When a robot vacuum docks, suction from below must open a door in its belly, and a spring must shut it again afterwards. Taking x right, y forward and z up from the floor under the robot's centre, the belly plate's port spans x −84 to −42 and y −63 to −34 mm; above it the bin well's flat underside, at z 19.5, has an opening from x −82 to −44 and y −57 to −36 that the door covers. It turns 35° downward on a fixed 2 mm pin along x at y −58, z 16.2, with a torsion spring 10 mm long and 3.2 mm in diameter on the pin at x −63. Dust and hair pass through, and the line takes 50,000 doors a year.

I need a light, flat door with its hinge close under the face that it covers. ABS, injection moulded, gives plate and lugs in one piece.

The plate is 41.4 × 23.7 mm and 1.2 mm thick. It overlaps the opening by at least 1.2 mm on every side and clears the port's sides by 0.3 mm. Its upper face, at z 19.25, is 0.25 mm under the well.

That gap is for the tail, which ends only 0.5 mm behind the pin's axis. The well is 3.3 mm above the axis. With a gap of 0.05 mm the upper rear corner would be 3.29 mm from the axis, and the 0.01 mm left is not enough: the spring can lift the door by 0.1 mm in its loose holes, so the corner would rub on the well as the door swings, and a well moulded 0.2 mm low would jam it. With 0.25 mm the corner is 3.09 mm from the axis and clears the well by 0.11 mm even with the door lifted. Under a well moulded 0.2 mm low it can still rub, but the holes let the door give way far enough to pass. Shut, the door leaves a slit of up to 0.25 mm by the hinge, while the spring holds its front edge against the well.

Four lugs, each 3 mm wide, carry it on 2.2 mm holes, loose enough for some dust. The inner two stand 10.4 mm apart and keep the 10 mm spring in place. The parting lies at the plate's underside, and a pin from each side cores two lugs.

The model, in CadQuery:

```python
"""Port flap."""

import cadquery as cq

WALL = 3.0  # of the bin well
DRAFT = 0.6
WELL_FLOOR = 22.5
EMPTY_PORT = (-84, -42, -63, -34)
FLAP_Y = -58
FLAP_Z = 16.2
FLAP_PIN = 2
FLAP_X, FLAP_UNDER = (EMPTY_PORT[0] + EMPTY_PORT[1]) / 2, WELL_FLOOR - WALL - 1.45
FAR = 200

x0, x1, y0, y1 = EMPTY_PORT
top = WELL_FLOOR - WALL

flap = (
    cq.Workplane("XY", origin=(FLAP_X, (FLAP_Y - 0.5 + y1 - 0.8) / 2, FLAP_UNDER))
    .rect(x1 - x0 - 0.6, y1 - 0.8 - (FLAP_Y - 0.5))  # the gap lets its tail swing clear of the well
    .extrude(top - 0.25 - FLAP_UNDER)
    .edges("|Z")
    .fillet(0.8)
)

lugs = (
    cq.Workplane("XY", origin=(0, 0, FLAP_UNDER))
    .pushPoints([(x + 1.5, FLAP_Y) for x in (x0 + 1.2, FLAP_X - 8.2, FLAP_X + 5.2, x1 - 4.2)])
    .rect(3, 4)
    .extrude(FLAP_Z - 2 - FLAP_UNDER, taper=DRAFT)
)

pin = cq.Workplane("YZ").center(FLAP_Y, FLAP_Z).circle((FLAP_PIN + 0.2) / 2).extrude(FAR, both=True)

result = flap.union(lugs).cut(pin)
```
